- Closes a drone's controller box and carries the motor on top. IPX7 below, spray above.
- Datum: joint face z = 0, motor axis x = y = 0.
- Box: x -43.7 to 82, 57 wide, corners R7; seal cord in its face. 3 mm dowels at (-36.7, ±21.5).
- The room in the box runs from x -39.7 to 78. It reaches y ±24 at x -16.3 to 16.3 and 28.7 to 65, and ±15.8 elsewhere. The seal cord runs round it, 1.9 mm outside its edge.
- Motor: flat foot at z 3.5, with a 33 mm bore to centre it and a 3.2 mm hole at (-31.5, 0) to clock it. M4 screws pass at (±22.5, ±22).
- A 20 mm retainer turns in that bore, 1 mm above z 3.5.
- Three 4 mm motor leads pass at x 41.5, y -9, 0 and 9, in a rubber seal.
- Their terminal screws, at x 67.5, y -10, 0 and 10, need a driver from above; a flat lid and rubber seal close that opening. Lid screws: M3 at (70.5, ±22).
- Capacitors reach z 0.7 between x -12 and 38.
- Thrust of 300 N passes by the M4 screws.
- Yearly need: 4,000.

With a pilot, a peg, two slots and eight screw and dowel holes on a thin plate, this is a die casting in A380. Only the joint face is machined, because the seal needs it flat; the rest is painted.

The rim is 2 mm thick and the deck under the motor 3.5. A hollow 2 mm deep clears the capacitors by 1.3 mm and leaves a 1.5 mm roof.

A ring 32.9 mm across and 1.3 high centres the motor with 0.1 mm of play. Its 28 mm bore clears the turning retainer. A tapered 3 mm peg sets the angle.

The lead port is 26.6 x 9 mm and the hatch 29 x 9. Both widen downward by 3° a side, so that their cores draw. The hatch has a recess 1 mm deep for its seal's flange, which lets the lid lie flat on the deck.

The part in CadQuery (millimetres):

```python
"""Cover."""

import cadquery as cq

CLEARANCE = {2.5: 2.7, 3: 3.4, 4: 4.5, 5: 5.5}
SIDES = (-1, 1)
CORE_DRAFT = 3  # degrees, of the openings through the casting
BOX_X0 = -43.7
BOX_X1 = 82
BOX_HALF = 28.5
BOX_Z1 = 43
BOX_R = 7
MOTOR_SCREWS = [(i * 22.5, j * 22) for i in SIDES for j in SIDES]
LID_SCREWS = [(70.5, j * 22) for j in SIDES]
DOWELS = [(BOX_X0 + BOX_R, j * (BOX_HALF - BOX_R)) for j in SIDES]
ROOM_X = (-39.7, -16.3, 16.3, 28.7)  # where the controller's room widens and narrows
ROOM_NARROW, ROOM_WIDE, ROOM_R, PIER_R = 15.8, 24, 3.3, 4.6
PORT_W = 9
PORT_L = 26.6
COVER_T, DECK_Z, DECK_INSET, COVER_DRAFT = 2, 46.5, 2.3, 5
CEILING_Z, CEILING_X1 = 45, 59
RIB_Z, RIB_X, LID_X, LID_HALF, LID_R = 48, (52.5, 56), (60, 75), 27.6, 1.2
HATCH_X, HATCH_L, HATCH_RECESS_DEPTH, HATCH_RECESS_GROW = sum(LID_X) / 2, 29, 1, 1.25  # the driver's way to the terminal screws
PILOT_D, PILOT_BORE, PILOT_H = 32.9, 28, 1.3  # centres the motor
PEG_X = -31.5
PEG_D = 3
PEG_HOLE = 3.2
PHASE_X = 41.5


def mirrored(half):
    """The corners of an outline that is symmetric about x, from those above it."""
    return [*half, *[(x, -y) for x, y in reversed(half)]]


def block(x0, x1, half, radius, z, height, draft):
    """A rounded rectangle drawn up from the height z, its sides leaning in by the draft angle."""
    return (
        cq.Workplane("XY", origin=((x0 + x1) / 2, 0, z))
        .placeSketch(cq.Sketch().rect(x1 - x0, 2 * half).vertices().fillet(radius))
        .extrude(height, taper=draft)
    )


def controller_room(height):
    """The hollow over the controller's room, which narrows where the screws stand."""
    a, b, c, d = ROOM_X
    corners = mirrored([
        (CEILING_X1, ROOM_WIDE), (d, ROOM_WIDE), (d, ROOM_NARROW), (c, ROOM_NARROW),
        (c, ROOM_WIDE), (b, ROOM_WIDE), (b, ROOM_NARROW), (a, ROOM_NARROW),
    ])
    piers = cq.selectors.BoxSelector((b - 0.5, -ROOM_NARROW - 0.5, -1), (d + 0.5, ROOM_NARROW + 0.5, 1))
    outline = (
        cq.Sketch()
        .polygon([*corners, corners[0]])
        .vertices(cq.selectors.InverseSelector(piers))
        .fillet(ROOM_R)
        .reset()
        .vertices(piers)
        .fillet(PIER_R)
        .reset()
    )
    return (
        cq.Workplane("XY")
        .placeSketch(outline)
        .extrude(height, taper=COVER_DRAFT)
        .faces(">Z")
        .edges()
        .fillet(0.8)
    )


def opening(x, z, length):
    """An opening that widens downward from the height z, where its seal's flange lies."""
    return cq.Workplane("YX", origin=(x, 0, z)).slot2D(length, PORT_W).extrude(z + 1, taper=-CORE_DRAFT)


deck, ceiling = DECK_Z - BOX_Z1, CEILING_Z - BOX_Z1

cover = block(BOX_X0, BOX_X1, BOX_HALF, BOX_R, 0, COVER_T, 2).union(
    block(BOX_X0 + DECK_INSET, BOX_X1 - DECK_INSET, BOX_HALF - DECK_INSET, BOX_R - DECK_INSET,
          COVER_T, deck - COVER_T, COVER_DRAFT)
)
for x, top in ((RIB_X, RIB_Z), (LID_X, DECK_Z)):
    cover = cover.union(block(*x, LID_HALF, LID_R, COVER_T, top - BOX_Z1 - COVER_T, COVER_DRAFT))
cover = cover.cut(controller_room(ceiling))

# The port for the motor's leads and the hatch
cover = cover.cut(opening(PHASE_X, deck, PORT_L))
cover = cover.cut(opening(HATCH_X, deck - HATCH_RECESS_DEPTH, HATCH_L))
recess = (
    cq.Workplane("XY", origin=(HATCH_X, 0, deck - HATCH_RECESS_DEPTH))
    .slot2D(HATCH_L + 2 * HATCH_RECESS_GROW, PORT_W + 2 * HATCH_RECESS_GROW, 90)
    .extrude(HATCH_RECESS_DEPTH, taper=-CORE_DRAFT)
)
cover = cover.cut(recess)

pilot = (
    cq.Workplane("XZ", origin=(0, 0, deck))
    .polyline([(PILOT_BORE / 2, 0), (PILOT_D / 2, 0), (PILOT_D / 2 - 0.3, PILOT_H), (PILOT_BORE / 2 + 0.3, PILOT_H)])
    .close()
    .revolve(360, (0, 0, 0), (0, 1, 0))
)
peg = cq.Workplane(obj=cq.Solid.makeCone(PEG_D / 2, PEG_D / 2 - 0.3, PILOT_H, cq.Vector(PEG_X, 0, deck)))
cover = cover.union(pilot).union(peg)

for places, d in ((MOTOR_SCREWS, CLEARANCE[4]), (LID_SCREWS, CLEARANCE[3]), (DOWELS, PEG_HOLE)):
    hole = cq.Solid.makeCone(d / 2, d / 2 + deck * 0.05, deck)
    cover = cover.cut(cq.Workplane("XY").pushPoints(places).eachpoint(lambda loc: hole.moved(loc)))

result = cover
```
